- Keeps screws and fingers out of a belt-driven table slide, while the table travels above it.
- Heights are from the machine's deck, widths from the slide's centreline, in mm.
- The table's underside runs at 48. Its carrier passes out sideways below the cover, as flat wings whose tops are at 30, and rises again outside ±70.5.
- Inside, a sensor at −33 reaches up to 36, and stop bars reach 33.5 within ±26.
- Support only at the two ends: upright plates 594 apart, each with two M3 countersunk screws along the slide, at ±65 and 34.5 high.
- It carries itself and a light touch; nobody leans on it.
- Dry assembly hall. Two a machine, 120 a year.

With the wings passing along both sides, nothing can hold this cover between its ends. It has to bridge 594 mm by itself within the 12 mm between the sensor and the table.

A 6063 extrusion puts metal where it helps: a 2.5 mm web with a rib 8 mm wide and 9 high along each edge. The section's second moment is about 2,160 mm⁴, against 180 for the web alone. Its own 7 N bends it 0.13 mm. A 30 N touch at the middle adds 0.9 mm, which just about closes the 1 mm gap between ribs and wings, so it is no armrest.

The ribs also take the M3 end threads, 10 mm deep, which a thin web couldn't.

The top lies at 40, 8 mm under the table. The web's underside at 37.5 clears the sensor by 1.5 mm. At 138 mm wide, it leaves 1.5 mm to the carrier on each side.

The model, in build123d:

```python
"""Y cover. It runs along x; z = 0 is the top of the slide's floor, 6 above the deck."""

from build123d import *

FLOOR_T = 6
BLOCK_H = 16
SADDLE_T = 8
SADDLE_TOP = BLOCK_H + SADDLE_T
Y_W = 138
Y_H = 40
Y_ENDS = (22, 616)
Y_CAP_HIGH = (65, 34.5)
RIGHT = (1, 0, 0)
LEFT = (-1, 0, 0)
HIGH = (Align.CENTER, Align.CENTER, Align.MAX)
CUT = Mode.SUBTRACT


def pair(v):
    return (-v, v)


def facing(point, way, x_dir=None):
    return Location(Plane(origin=point, x_dir=x_dir, z_dir=way))


def holes(points, way, d, depth):
    """Holes in a face that looks along way. One of a thread's own diameter is tapped."""
    with Locations(*[facing(p, way) for p in points]):
        Cylinder(d / 2, depth, align=HIGH, mode=CUT)


def outline(corners):
    """A face from corners (u, v), or (u, v, radius) where they are rounded."""
    with BuildSketch() as face:
        points = [c[:2] for c in corners]
        clockwise = sum(a[0] * b[1] - a[1] * b[0] for a, b in zip(points, points[1:] + points[:1])) < 0
        Polygon(*(points[::-1] if clockwise else points), align=None)
        for u, v, *radius in corners:
            if radius:
                fillet(face.vertices().sort_by_distance((u, v, 0))[0], radius[0])
    return face.sketch


def mirrored(half):
    """The corners of a section that is symmetric about u = 0."""
    return half + [(-c[0], *c[1:]) for c in half[::-1]]


def along_x(section, xs, mode=Mode.ADD):
    """Extrudes a section drawn in (y, z)."""
    extrude(Plane.YZ.offset(min(xs)) * section, amount=abs(xs[1] - xs[0]), dir=RIGHT, mode=mode)


def y_cover_section():
    w, top, skirt = Y_W / 2, Y_H - FLOOR_T, SADDLE_TOP + 1
    return outline(mirrored([(w, top, 1.5), (w, skirt, 0.5), (w - 8, skirt, 1), (w - 8, top - 2.5, 2)]))


with BuildPart() as cover:
    along_x(y_cover_section(), Y_ENDS)
    for x, way in zip(Y_ENDS, (LEFT, RIGHT)):
        holes([(x, y, Y_CAP_HIGH[1] - FLOOR_T) for y in pair(Y_CAP_HIGH[0])], way, 3, 10)

result = cover.part
```
